Background: a delivery robot's computer, control board, router and scanner are built up on the bench and lowered into the chassis as one unit. This part carries them, about 1 kg in all. Datum: the middle of its four fixing points; x rearward, y to the right.

- Rails: flat tops from y = 140 to 170 mm on both sides, with M5 threads on 60 x 310 mm.
- Posts of 25 mm diameter stand on the rails at x = -63, y = ±155.
- Computer: M4 threads in its base, 75 x 50 mm about (-15, 85).
- Board: six M3 points, 120 x 80 mm about (-20, -75), two of them at mid-length; 6 mm clear beneath.
- Router: M4 screws at (-47, 2) and (39, 2).
- Scanner bracket: M4 screws at (-98, -58) and (-98, -22).
- 20 mm is free below, between the rails; ahead of x = -95 the brakes' release cables cross, and leave 16 mm.
- 120 a year.

One flat sheet can take all four units, but 2 mm aluminium would be limp across the 310 mm between its fixings. Two lips folded down, 14 mm deep overall, make the middle some twenty times stiffer. They are 240 mm wide, so they hang between the rails.

The posts shape the outline. The body is 276 mm wide and passes between them with 4.5 mm a side. Behind them, wings 82 mm long widen it to 336 mm and lie on the rails.

It is laser cut from 5052, which folds without cracking at an inside radius of 2 mm and needs no coating indoors.

Router and scanner bracket are screwed from above into pressed-in M4 nuts, and the board stands on six pressed-in standoffs. The computer has threads of its own and is screwed from below through plain holes, on the bench. The finished tray then needs only four M5 screws, all reached from above.

The model, in CadQuery:

```python
"""Tray. Its origin lies on the underside, in the middle of the body, 33 mm ahead of the brief's datum.

The places listed below count from the robot's middle; there the brief's datum lies at x = -143.
"""

import cadquery as cq

DECK_SCREWS = (464, 310)
CLEARANCE = 28  # floor to base plate
BASE_T = 6
BASE_TOP = CLEARANCE + BASE_T
FRONT_CASTOR_H = 155
BRIDGE_T = 4
BRIDGE_TOP = FRONT_CASTOR_H + BRIDGE_T
RAIL_TOP = 192
TRAY_L, TRAY_W, TRAY_T, TRAY_X, TRAY_LIP, TRAY_LIP_W = 160, 276, 2, -176, 14, 240
TRAY_WINGS, TRAY_WINGS_X, TRAY_SCREWS = (82, 336), -143, (60, DECK_SCREWS[1])  # they lie on the rails, behind the posts
TRAY_TOP = RAIL_TOP + TRAY_T
SCANNER_AT = (-293, -40)
SHELF_SCREWS = (52, 36)
COMPUTER_AT = (-158, 85)
COMPUTER_SCREWS = (75, 50)
BOARD_AT = (-163, -75)
BOARD_SCREWS = (120, 80)
UNITS = {  # case, place, and the step from its middle to each of its two screws
    "Converter": ((30, 84, 26), (102, 116, BASE_TOP), (0, 48)),
    "Brake resistor": ((28, 66, 26), (102, -116, BASE_TOP), (0, 39)),
    "Speaker": ((38, 38, 22), (128, 194, BASE_TOP), (25, 0)),
    "Servo drive": ((97, 150, 31), (171, 0, BRIDGE_TOP), (0, 81)),
    "Fuse block": ((50, 56, 24), (260, -68, BRIDGE_TOP), (31, 0)),
    "Contactor": ((44, 36, 40), (260, -16, BRIDGE_TOP), (28, 0)),
    "Charge diode": ((50, 36, 20), (260, 30, BRIDGE_TOP), (31, 0)),
    "Main fuse": ((50, 26, 20), (260, 78, BRIDGE_TOP), (31, 0)),
    "Router": ((70, 52, 24), (-147, 2, TRAY_TOP), (43, 0))}
PASS = {3: 3.4, 4: 4.5, 5: 5.5, 6: 6.6, 8: 9, 10: 11, 12: 13.5}
CLINCH_HOLE, STANDOFF_HOLE = {4: 5.4, 5: 6.4, 6: 8.7, 8: 10.5}, {3: 4.2, 4: 7.1}
SIDES = (-1, 1)


def grid(dx, dy, x=0, y=0):
    return [(x + i * dx / 2, y + j * dy / 2) for i in SIDES for j in SIDES]


def rounded(length, width, radius):
    return cq.Workplane("XY").box(length, width, TRAY_T, centered=(True, True, False)).edges("|Z").fillet(radius)


def bent(length, height, r):
    """A block along y, from the lip's lower edge up, with its two upper edges rounded."""
    return (
        cq.Workplane("XY", origin=(0, 0, TRAY_T - TRAY_LIP))
        .box(length, TRAY_LIP_W, height, centered=(True, True, False))
        .edges("|Y and >Z")
        .fillet(r)
    )


TRAY_SCREW_AT = grid(*TRAY_SCREWS, TRAY_WINGS_X)
BOARD_HOLE_AT = [*grid(*BOARD_SCREWS), *[(0, s * BOARD_SCREWS[1] / 2) for s in SIDES]]
BOARD_SCREW_AT = [(BOARD_AT[0] + x, BOARD_AT[1] + y) for x, y in BOARD_HOLE_AT]
SHELF_SCREW_AT = [(SCANNER_AT[0] + SHELF_SCREWS[0], SCANNER_AT[1] + s * SHELF_SCREWS[1] / 2) for s in SIDES]
UNIT_SCREW_AT = [(x + s * dx, y + s * dy, z) for _, (x, y, z), (dx, dy) in UNITS.values() for s in SIDES]
TRAY_NUT_AT = SHELF_SCREW_AT + [(x, y) for x, y, z in UNIT_SCREW_AT if z == TRAY_TOP]


def own(points):
    return [(x - TRAY_X, y) for x, y in points]


lip = TRAY_L / 2 + 2 * TRAY_T
sheet = bent(2 * lip + TRAY_T, TRAY_LIP, 2 * TRAY_T).cut(bent(2 * lip - TRAY_T, TRAY_LIP - TRAY_T, TRAY_T))

tray = (
    rounded(TRAY_L, TRAY_W, 5)
    .union(rounded(*TRAY_WINGS, 5).translate((TRAY_WINGS_X - TRAY_X, 0, 0)))
    .union(sheet)
)

for points, d in (
    (TRAY_SCREW_AT, PASS[5]),
    (grid(*COMPUTER_SCREWS, *COMPUTER_AT), PASS[4]),
    (BOARD_SCREW_AT, STANDOFF_HOLE[3]),
    (TRAY_NUT_AT, CLINCH_HOLE[4]),
):
    tray = tray.cut(cq.Workplane("XY").pushPoints(own(points)).circle(d / 2).extrude(TRAY_T))

result = tray
```
